A laser head's nozzle tube slides in and out to set the focus. The holder guides it, locks it and joins it to the head. Lengths run down from the head's lower face.

- Head: an aluminium block with an M14 × 1 thread, 7.5 mm long, in a hole 9 mm deep. A 12 mm bore runs on from there to the window's drawer, 12 mm above the face. Argon enters from the side, 6 to 10 mm above the face.
- Tube: stem of 9.94 mm diameter, about 9.96 mm with its nickel. At its longest setting its upper end lies at 7 mm; from there it slides up by 17 mm. A step on the stem then stops on the holder's lower end, at 25 mm.
- The tube is set by hand and locked with a small key.
- Load: 200 N sideways on the nozzle's tip, at 117 mm.
- Heat, spatter and argon round the part.
- It is tightened with an ordinary spanner.
- 300 a year.

Round inside and out, with a threaded stud at one end: this is a lathe part. Stainless 303 cuts cleanly and needs no coating against heat and spatter.

A reamed 10 mm bore runs through all 31 mm, stud included, and guides the nickelled stem with about 0.04 mm of play. An M4 set screw at 13 mm locks it; even at the longest setting it bears 6 mm from the tube's end.

The thread's relief is only 12.5 mm over the bore, so it should not bend. A 28 mm flange on the head takes the moment instead. The push makes 200 N × 0.117 m = 23.4 N·m. To keep the whole flange closed, the thread must pull with about 5.4 kN, which is 120 MPa in the relief.

That calls for a firm spanner: a 22 mm hexagon begins 6 mm below the head, clear of its face. Below it the holder narrows to an 18 mm collar.

The part in OpenSCAD (millimetres):

```openscad
// Nozzle holder.

$fn = 96;

HOLDER_D = 28;
HOLDER_L = 25;
HOLDER_HEX = 22;
HOLDER_HEX_FROM = 6;
NOZZLE_STEM_D = 10;
HOLDER_CLAMP_D = 4;
HOLDER_CLAMP_THREAD = 8;  // tapped length
HOLDER_CLAMP_Z = 13;
STUD_L = 6;
eps = 0.1;

// From the nozzle's end: collar, hexagon, flange, and the M14 x 1 stud with its relief.
// Each point is (diameter, z).
holder_outside = [
    [16, HOLDER_L], [18, HOLDER_L - 1], [18, 20], [22, 20], [25, 18.5], [25, 4],
    [HOLDER_D - 1, 4], [HOLDER_D, 3.5], [HOLDER_D, 0],
    [12.5, 0], [12.5, -2], [14, -2], [14, -5.4], [12.8, -STUD_L]
];

// A turned shape, through (diameter, z), closed along the axis.
module turned(points) {
    half_section = [for (p = points) [p[0] / 2, p[1]]];
    rotate_extrude()
        polygon(concat(half_section, [[0, points[len(points) - 1][1]], [0, points[0][1]]]));
}

module holder_inside() {
    translate([0, 0, -STUD_L - eps])
        cylinder(d = NOZZLE_STEM_D, h = HOLDER_L + STUD_L + 2 * eps);
}

module hexagon_flats() {
    for (k = [0:5])
        rotate([0, 0, 30 + k * 60])
            translate([HOLDER_HEX / 2, -10, HOLDER_HEX_FROM])
                cube([4, 20, HOLDER_L]);
}

// clamp thread, from one flat into the bore
module holder_clamp() {
    translate([0, HOLDER_HEX / 2 + eps, HOLDER_CLAMP_Z])
        rotate([90, 0, 0])
            cylinder(d = HOLDER_CLAMP_D, h = HOLDER_CLAMP_THREAD + eps);
}

module nozzle_holder() {
    difference() {
        turned(holder_outside);
        holder_inside();
        hexagon_flats();
        holder_clamp();
    }
}

nozzle_holder();
```
